At the front of a driverless vehicle, one removable piece has to close the power bay and carry the charging block and a depth camera. Heights are from the floor, and widths from the centreline. It bears on the front edges of two steel webs, 140 to 144.8 mm out, and is held by two M6 threads at ±127.3 mm, height 150. The charging block lies against its front and has M5 threads at ±105 mm, height 95; the block's screws and cable posts stick out behind it within ±65 mm, at heights from 78 to 124. The camera's base is at height 170, with M4 threads at ±47 mm, 31 mm behind the front face. Below height 57 there is a bumper rail. Docking can push on the block with 350 N. Fifty are needed a year, for indoor use.

Taking out two screws should open the bay with block and camera still attached, so everything sits on one bent plate of 4.76 mm mild steel S235, laser cut and powder coated.

The front face starts at 58 mm, just above the rail. It is 296 mm wide and so covers the edges of both webs, which take the docking push directly.

An opening of 150 x 66 mm lets the block's screws and cable posts through. Two ears rise to 163 mm round the M6 holes.

Between the ears, a tongue 150 mm wide is bent back at 170 mm and makes a 46 mm deep shelf for the camera. Its inside radius is 6.4 mm. One bend is all the piece needs.

CAD program (build123d, mm):

```python
"""Nose plate. Heights (z) are from the floor and widths (x) from the centreline; y = 0 is the vehicle's middle, 395 mm behind the webs' front edges, and the front is toward -y."""

from functools import cache
from build123d import *

PLATE_5 = 4.76
PLATE_19 = 19.05
CLEAR = {3: 3.4, 4: 4.5, 5: 5.5, 6: 6.6, 8: 9, 10: 10.5}
HERE = (Location(),)
TO_Y = Rot(-90, 0, 0)
RAIL_TOP = 57
HEM = RAIL_TOP + 1
PLATE_BEND = 6.4
WEB_X = 140
WEB_NOSE = 395
CONTACT_HEIGHTS = (86, 116)
SENSOR_WINDOW = (296, 40, 185)
LUG = (25.4, PLATE_19, 44)
LOCK_X = WEB_X - LUG[0] / 2
NOSE_BOLT = 150


def outline(points, plane=Plane.XY):
    """A sketch through corners (u, v); a third number chamfers that corner or, if negative, rounds it."""
    with BuildSketch(plane) as sketch:
        with BuildLine():
            Polyline(*[p[:2] for p in points], close=True)
        make_face()
        for u, v, size in (p for p in points if len(p) == 3):
            corner = sketch.vertices().sort_by_distance((u, v, 0))[0]
            chamfer(corner, size) if size > 0 else fillet(corner, -size)
    return sketch.sketch


def prism(points, plane, start, end, mode=Mode.ADD):
    """Extrudes corners from start to end along the plane's normal."""
    extrude(outline(points, plane.offset(start)), end - start, dir=plane.z_dir, mode=mode)


def rod(d, z0, z1, at=HERE, mode=Mode.ADD):
    with Locations(*[place * Pos(0, 0, (z0 + z1) / 2) for place in at]):
        Cylinder(d / 2, abs(z1 - z0), mode=mode)


def bore(d, z0, z1, at=HERE):
    rod(d, z0, z1, at, Mode.SUBTRACT)


def slab(width, length, z0, z1, corner=0, at=HERE, mode=Mode.ADD):
    with BuildSketch(*[Plane(place).offset(z0) for place in at]) as sketch:
        RectangleRounded(width, length, corner) if corner else Rectangle(width, length)
    extrude(sketch.sketch, z1 - z0, mode=mode)


def window(width, length, z0, z1, corner=0, at=HERE):
    slab(width, length, z0, z1, corner, at, Mode.SUBTRACT)


def grid(xs, ys, z=0.0):
    return [Pos(x, y, z) for x in xs for y in ys]


def both(size):
    return (-size, size)


def each(frames, *places):
    """Every place in every frame; a place may be a list of places."""
    for place in places:
        frames = [frame * one for frame in frames for one in ([place] if isinstance(place, Location) else place)]
    return frames


TO_FRONT = Rot(90, 0, 0)
BLOCK_SCREWS = each(grid(both(105), [-WEB_NOSE], 95), TO_Y)
SENSOR_AT = Pos(0, 26 - WEB_NOSE, SENSOR_WINDOW[2] - 15)
SENSOR_SCREWS = grid(both(47), [0])
NOSE_LUGS = each(grid(both(LOCK_X), [-WEB_NOSE], NOSE_BOLT), TO_FRONT)


def bent(points, thickness, radius, plane, start, end):
    """Sheet that is bent along a line of corners (u, v), and lies to the left of it; a third number is that bend's own radius."""
    near, far, inside, points = [], [], [(*p, radius)[2] for p in points], [p[:2] for p in points]
    for k, (corner, radius) in enumerate(zip(points, inside)):
        ways = [(Vector(b) - Vector(a)).normalized() for a, b in zip(points[max(k - 1, 0):k + 1], points[max(k, 1):k + 2])]
        left = Vector(0, 0, 1).cross(ways[0] + ways[-1]) / (1 + ways[0].dot(ways[-1]))
        radii = [(-radius,), (-radius - thickness,)][::-1 if ways[0].cross(ways[-1]).Z > 0 else 1] if len(ways) == 2 else [(), ()]
        near.append((*corner, *radii[0]))
        far.append((corner[0] + thickness * left.X, corner[1] + thickness * left.Y, *radii[1]))
    prism(near + far[::-1], plane, start, end)


@cache
def make_nose_plate():
    """Comes off with the charge block and the camera on it, which opens the power bay from the front."""
    y, top = -WEB_NOSE - PLATE_5, SENSOR_AT.position.Z
    ear = [(WEB_X + 8, HEM), (WEB_X + 8, NOSE_BOLT + 13, -6), (LOCK_X - 15, NOSE_BOLT + 13, -6), (LOCK_X - 15, top - 30, -6)]
    with BuildPart() as plate:
        bent([(y + 46, top), (y, top), (y, HEM)], PLATE_5, PLATE_BEND, Plane.YZ, -75, 75)
        prism(ear + [(-x, *rest) for x, *rest in ear[::-1]], Plane.XZ, WEB_NOSE, -y)
        bore(CLEAR[6], 0, PLATE_5, NOSE_LUGS)
        window(150, 66, 0, -y, 10, [Pos(0, 0, sum(CONTACT_HEIGHTS) / 2 - 2) * TO_FRONT])
        bore(CLEAR[5], -PLATE_5, 0, BLOCK_SCREWS)
        bore(CLEAR[4], -PLATE_5, 0, each([SENSOR_AT], SENSOR_SCREWS))
    return plate.part


result = make_nose_plate()
```
